- Lid on the back of a robot's hand. It opens the palm, so that the finger cords inside can be reached.
- Datum: the wrist's centre; x toward the back of the hand, z up, fingers down.
- Opening in the palm: 65.4 mm wide and 58.4 mm long, centred at z = −65, with rounded corners. It goes straight through the palm's 2.5 mm wall and has no ledge: only the two bosses stand under the lid.
- The palm's outer surface runs on across the lid: x = 26 at z = −42, 22 at −65, 14 at −95, falling away to both sides.
- Two bosses at x = 7, z = −48 and −82, on the middle line, take 2.9 x 9.5 mm tapping screws.
- Right and left hands have the same opening.
- Load: knocks, and goods leaning on it. Painted.
- 200 a year.

The lid continues a surface that curves both ways, and its depth falls from about 20 mm near the wrist to 7 mm at the fingers. Sintered PA12 gives that shape without a tool.

It is 64.4 x 57.4 mm, which leaves a gap of 0.5 mm all round. Lid and opening are both sintered, to about ±0.3 mm, and paint adds some 0.05 mm to each of four faces, so at worst 0.6 + 0.2 = 0.8 mm of the 1 mm between them is lost, and the lid still goes in. With a gap of 0.2 mm it could be 0.4 mm too large. The wall is 2.5 mm.

The screw bosses lie well below the surface, so the lid has two posts, 9.4 mm across, that reach down to them. Each screw clamps 3 mm of nylon at the foot of its post, and its head sits in a 6.4 mm well, out of the way of whatever the hand leans on. The posts also carry a push on the lid straight into the palm. Nothing else does, as there is no ledge under the rim. Goods of 3 kg that lean along one side of the rim, 27.5 mm beyond the posts, bend the wall by about 1.6 mm, at 14 MPa, if it is taken as a flat plate held along its whole length. Only the two posts hold it, so it bends somewhat further, and the stress gathers beside them: 29.4 N x 27.5 mm make 41 MPa if the posts' 18.8 mm of wall take it all. Sintered PA12 breaks at about 48 MPa, so the rim gives and holds. That leaves little for a knock on the rim, which must be tried on a first lid.

Both screws are on the middle line and the shape is symmetrical about it, so one lid fits either hand.

The model, in CadQuery:

```python
"""Hand cover."""

import math
import cadquery as cq

CLEARANCE, COUNTERBORE = 3.4, 6.4  # ST2.9 screw for plastics
GRIP = 3
WALL = 2.5  # covers
FAR = 400  # reach of a cut that goes right through
PALM_ROWS = ((-104, -8.6, 9.5, 41.5, 4.5), (-95, -10.5, 14, 42, 4), (-65, -16, 22, 41, 3.2), (-42, -19, 26, 36, 2.6), (-30, -27, 29, 30, 2.1), (-13, -28, 28, 28, 2))  # z, palm, back, half width, fullness
HAND_COVER, PALM_FLOOR = (7, -36, -94), -94.5  # from x, between z
HAND_COVER_SCREWS = [(0, z) for z in (-48, -82)]
KNUCKLE_HALF = 41.5


def section(z, x0, x1, width, n, count=24):
    """A closed curve across z; fullness 2 is an ellipse, 4 nearly square."""
    fine = []
    for k in range(721):
        c, s = math.cos(math.pi / 2 + k * math.pi / 360), math.sin(math.pi / 2 + k * math.pi / 360)
        reach = (abs(c) ** n + abs(s) ** n) ** (-1 / n)
        fine.append(cq.Vector((x0 + x1 + (x1 - x0) * reach * c) / 2, width * reach * s, z))
    run = [0]
    for a, b in zip(fine, fine[1:]):
        run.append(run[-1] + (b - a).Length)
    points, i = [], 0
    for k in range(count):
        s = run[-1] * k / count
        while run[i + 1] <= s:
            i += 1
        points.append(fine[i] + (fine[i + 1] - fine[i]) * ((s - run[i]) / (run[i + 1] - run[i])))
    return cq.Wire.assembleEdges([cq.Edge.makeSpline(points, periodic=True, parameters=list(range(count + 1)))])


def even(rows, count):
    """Rows at even steps, on curves that pass through the given ones and never overshoot them."""
    steps = [math.hypot(b[0] - a[0], max(abs(v - u) for u, v in zip(a[1:4], b[1:4]))) for a, b in zip(rows, rows[1:])]
    rates = [[(v - u) / h for u, v in zip(a, b)] for a, b, h in zip(rows, rows[1:], steps)]
    slopes = [rates[0], *([2 * p * q / (p + q) if p * q > 0 else 0 for p, q in zip(a, b)] for a, b in zip(rates, rates[1:])), rates[-1]]
    out = []
    for i in range(count):
        s, k = i * sum(steps) / (count - 1), 0
        while k < len(steps) - 1 and s > steps[k]:
            s, k = s - steps[k], k + 1
        t, h = s / steps[k], steps[k]
        out.append([(1 + 2 * t) * (1 - t) ** 2 * a + t * (1 - t) ** 2 * h * p + t * t * (3 - 2 * t) * b + t * t * (t - 1) * h * q
                    for a, b, p, q in zip(rows[k], rows[k + 1], slopes[k], slopes[k + 1])])
    return out


def palm_skin(wall=0, count=14):
    """A smooth solid through the palm's rows. With a wall it lies that far inside, and its ends are moved in."""
    stations = even(PALM_ROWS, count)
    if wall:
        fine, low, high = even(PALM_ROWS, 600), PALM_ROWS[0][0], PALM_ROWS[-1][0]
        for row in stations:
            row[0] = PALM_FLOOR + (row[0] - low) * (high - 12 - PALM_FLOOR) / (high - low)
            near = [(r, math.sqrt(wall**2 - (r[0] - row[0]) ** 2)) for r in fine if abs(r[0] - row[0]) < wall]
            row[1] = max(r[1] + reach for r, reach in near)
            row[2] = min(r[2] - reach for r, reach in near)
            row[3] = min(r[3] - reach for r, reach in near)
    return cq.Workplane(obj=cq.Solid.makeLoft([section(*row) for row in stations]))


def hand_cover_box(grow):
    x, top, bottom = HAND_COVER
    return (
        cq.Workplane("YZ", origin=(x, 0, (top + bottom) / 2))
        .rect(2 * (KNUCKLE_HALF - 9) + grow, top - bottom + grow)
        .extrude(FAR - x)
        .edges("|X")
        .fillet(8)
    )


def rods(x, d, length):
    """Rods on the screws' axes, from x toward the heads."""
    return cq.Workplane("YZ", origin=(x, 0, 0)).pushPoints(HAND_COVER_SCREWS).circle(d / 2).extrude(length)


# Posts round cover screws; they are left standing by taking them out of the cover's room.
room = palm_skin(WALL).cut(rods(HAND_COVER[0], COUNTERBORE + 3, 60))

cover = (
    palm_skin()
    .cut(room)
    .intersect(hand_cover_box(-0.6))  # the opening is 0.4 mm over the box, so 0.5 mm is left on each side for sintering and paint
    .cut(rods(HAND_COVER[0], CLEARANCE, GRIP))
    .cut(rods(HAND_COVER[0] + GRIP, COUNTERBORE, 30))
)

result = cover
```
